Heavy loads in a rack power unit plug into single IEC 60320 C19 outlets, and this is the insulating body of one. Its window is cut to 38.4 × 30.4 mm in painted sheet 1.14 mm thick. From the window's centre on the outer face, the boss is 28 × 20 mm in a 35 × 27 mm well, 20 mm deep, and pins of 6 × 2 mm enter at (6.5, 4), (0, -4) and (-6.5, 4). Contacts 9 mm wide and 6.8 mm across come from behind on three rails. The earth bar, at y = -9, has its face 20.5 mm behind the sheet's; the neutral and line bars, at y = 13 and -13, lie 24.3 mm behind. A clamping cover lies 28.5 mm behind. The outlet carries 16 A, a 150 N push and a 60 N pull. Cords are tied to it. The yearly need is 40,000.

At 16 A and mains voltage the body has to insulate, resist flame and flex at its snaps, so it is moulded in flame-retardant PA6 with walls near 1.5 mm.

The three chambers fill the middle of the boss, which leaves no room there for screws. The two posts for the clamping cover therefore stand at x = ±15.8, behind the well's floor. They are 5.8 mm thick and 9 mm long, with a 2.3 mm pilot for thread-forming screws. Two hollows beside the earth chamber keep the boss's walls even.

All three bars pass behind this outlet, so it has a 32 mm long rib to bear on each. The live chambers' walls run 3.8 mm further back than earth's, down to the contacts' feet, and so stand between live contacts and the earth rail.

Two snap arms at the top and two at the bottom share the pull at 15 N each. The flange, 43.5 × 34 mm, takes the push, and a slotted bar on its top edge takes a cable tie.

The model, in CadQuery:

```python
"""C19 frame."""

from math import radians, tan
import cadquery as cq

T = 1
CUT_PLAY = 0.2
WALL, DRAFT, INSIDE_CORNER = 1.5, 0.5, 0.5
FLANGE_T, FLANGE_CORNER, FLANGE_EDGE, LEAD_IN = 2, 2.5, 0.8, 0.4
BAR, BAR_OUT, BAR_RETURN = 2, 0.7, 4  # a raised bar on the flange's edge, which runs round its corners
BAR_HIGH, BAR_SLOT = 2.8, 1.3  # the slots through it take a cable tie or the hook of a cord lock
NOTCH, NOTCH_PITCH = (4, 0.8), 7  # a notch leads to each slot
TONGUE, TONGUE_LENGTH, SLIT, BARB, RAMP, SNAP_GAP = 6, 13, 1, 0.7, 8, T + 0.3  # the snaps, for coated sheet
PIN_T, PIN_PLAY, FUNNEL = 2, 0.9, 9
GUIDE, GUIDE_LENGTH = 1.1, 9  # two ribs in each chamber lie between the leaves and centre them under the slot
RIB, POST, PILOT = 1.2, 5.8, 2.3  # bearer ribs press on the rails, posts take the bus cover's screws

# IEC 60320 C19, 16 A
FLANGE = (43.5, 34)
BOSS, GROOVE, DEPTH = (28, 20, 2.5), (35, 27, 4), 20  # width, height, corner
PIN, PINS = 6, {"N": (6.5, 4), "E": (0, -4), "L": (-6.5, 4)}
LEAF, CHAMBER = 9, (11, 7.1)
CORES = [(x, -4.6, 5.2, 7) for x in (-9.6, 9.6)]
TONGUES, POSTS, BEARER = (-7, 7), [(-15.8, -3), (15.8, -3)], 32

LEAF_T = 1
RAIL_T = 0.8
CLEARANCE = 3
EARTH_LEVEL = FLANGE_T - DEPTH - WALL - LEAF_T
LIVE_LEVEL = EARTH_LEVEL - RAIL_T - CLEARANCE
RAILS = [(13, LIVE_LEVEL), (-9, EARTH_LEVEL), (-13, LIVE_LEVEL)]  # y, z
BUS_LEVEL = -28.5


def drafted(width, height, corner, level, amount):
    """A rounded block that narrows away from its level."""
    section = cq.Sketch().rect(width, height).vertices().fillet(corner)
    return cq.Workplane(origin=(0, 0, level)).placeSketch(section).extrude(amount, taper=DRAFT)


def flange():
    width, height = FLANGE
    plate = (
        cq.Workplane()
        .box(width, height, FLANGE_T, centered=(True, True, False))
        .edges("|Z").fillet(FLANGE_CORNER)
        .faces(">Z").edges().fillet(FLANGE_EDGE)
    )

    x, y, end = width / 2 + BAR_OUT, height / 2 + BAR_OUT, height / 2 - BAR_RETURN
    outer = FLANGE_CORNER + BAR_OUT
    inner = outer - BAR
    top = FLANGE_T + BAR_HIGH
    bar = (
        cq.Workplane()
        .moveTo(x, end)
        .lineTo(x, y - outer)
        .tangentArcPoint((-outer, outer))
        .lineTo(outer - x, y)
        .tangentArcPoint((-outer, -outer))
        .lineTo(-x, end)
        .lineTo(BAR - x, end)
        .lineTo(BAR - x, y - BAR - inner)
        .tangentArcPoint((inner, inner))
        .lineTo(x - BAR - inner, y - BAR)
        .tangentArcPoint((inner, -inner))
        .lineTo(x - BAR, end)
        .close()
        .extrude(top, taper=DRAFT)
    )

    places = [(-NOTCH_PITCH / 2, y), (NOTCH_PITCH / 2, y)]
    grow = top * tan(radians(DRAFT))
    notches = (
        cq.Workplane(origin=(0, 0, top))
        .pushPoints(places)
        .rect(NOTCH[0] + 2 * grow, 2 * (NOTCH[1] + grow))
        .extrude(-top, taper=DRAFT)
    )
    slots = (
        cq.Workplane(origin=(0, 0, FLANGE_T))
        .pushPoints(places)
        .box(NOTCH[0], 2 * BAR, BAR_SLOT, centered=(True, True, False))
    )
    return plate.union(bar).cut(notches).cut(slots)


def chamber():
    """The room for a contact, open at the back, with its two guide ribs and the slot that funnels a pin in."""
    mouth, roof = LIVE_LEVEL + LEAF_T, FLANGE_T - WALL
    slot = PIN + PIN_PLAY
    rib_x = (LEAF + slot / 2) / 2
    ribs = (
        cq.Workplane(origin=(0, 0, roof))
        .pushPoints([(-rib_x, 0), (rib_x, 0)])
        .rect(LEAF - slot / 2, GUIDE)
        .extrude(-GUIDE_LENGTH, taper=DRAFT)
    )
    funnel = (
        cq.Workplane(origin=(0, 0, FLANGE_T))
        .rect(slot, PIN_T + PIN_PLAY)
        .extrude(-WALL, taper=FUNNEL)
    )
    return drafted(*CHAMBER, INSIDE_CORNER, mouth, roof - mouth).cut(ribs).union(funnel)


floor = FLANGE_T - DEPTH
post = floor - WALL - BUS_LEVEL

# The room for the boss and a plug's shroud round it
width, height, corner = GROOVE
well = drafted(width, height, corner, FLANGE_T, -DEPTH).faces("<Z").edges().fillet(INSIDE_CORNER)
frame = (
    flange()
    .union(drafted(width + 2 * WALL, height + 2 * WALL, corner + WALL, 0, floor - WALL))
    .cut(well)
    .edges(cq.selectors.BoxSelector(
        (-width / 2 - 0.5, -height / 2 - 0.5, FLANGE_T - 0.1),
        (width / 2 + 0.5, height / 2 + 0.5, FLANGE_T + 0.1),
        boundingbox=True,
    ))
    .chamfer(LEAD_IN)
)
frame = frame.union(drafted(*BOSS, floor, DEPTH).faces(">Z").edges().chamfer(LEAD_IN))

for poles, level in (("E", EARTH_LEVEL), ("NL", LIVE_LEVEL)):  # the chambers' walls run on to the contacts' feet
    walls = drafted(CHAMBER[0] + 2 * WALL, CHAMBER[1] + 2 * RIB, WALL, floor, level + LEAF_T - floor)
    for pole in poles:
        frame = frame.union(walls.translate((*PINS[pole], 0)))

for y, z in RAILS:
    bearer = (
        cq.Workplane(origin=(0, y, floor - WALL))
        .rect(BEARER, RIB)
        .extrude(z - floor + WALL, taper=DRAFT)
    )
    frame = frame.union(bearer)

narrowing = post * tan(radians(DRAFT))
for x, y in POSTS:
    foot = cq.Vector(x, y, BUS_LEVEL)
    frame = frame.union(cq.Workplane(obj=cq.Solid.makeCone(POST / 2 - narrowing, POST / 2, post, foot)))
    frame = frame.cut(cq.Workplane(obj=cq.Solid.makeCone(PILOT / 2, PILOT / 2 - narrowing, post, foot)))

room = chamber()
for x, y in PINS.values():
    frame = frame.cut(room.translate((x, y, 0)))

# Hollows beside the chambers, which keep the boss's walls even
for x, y, *size in CORES:
    frame = frame.cut(drafted(*size, INSIDE_CORNER, floor - WALL, DEPTH).translate((x, y, 0)))

# The snap tongues, on the outer wall at top and bottom
wall_y = GROOVE[1] / 2 + WALL
places = [(x, side * wall_y) for x in TONGUES for side in (1, -1)]
gaps = (
    cq.Workplane(origin=(0, 0, -SNAP_GAP))
    .pushPoints(places)
    .box(TONGUE + 2 * SLIT, 2.5 * WALL, SNAP_GAP, centered=(True, True, False))
)
slits = (
    cq.Workplane(origin=(0, 0, -SNAP_GAP - TONGUE_LENGTH))
    .pushPoints([(x + step * (TONGUE + SLIT) / 2, y) for x, y in places for step in (-1, 1)])
    .box(SLIT, 2.5 * WALL, SNAP_GAP + TONGUE_LENGTH, centered=(True, True, False))
)
frame = frame.cut(gaps).cut(slits)

barb = (
    cq.Workplane("YZ", origin=(0, wall_y, -SNAP_GAP))
    .polyline([(-0.5, 0), (-0.5, -RAMP), (CUT_PLAY + BARB, -0.6), (CUT_PLAY + BARB, 0)])
    .close()
    .extrude(TONGUE / 2, both=True)
)
for x in TONGUES:
    ramp = barb.translate((x, 0, 0))
    frame = frame.union(ramp).union(ramp.mirror("XZ"))

result = frame
```
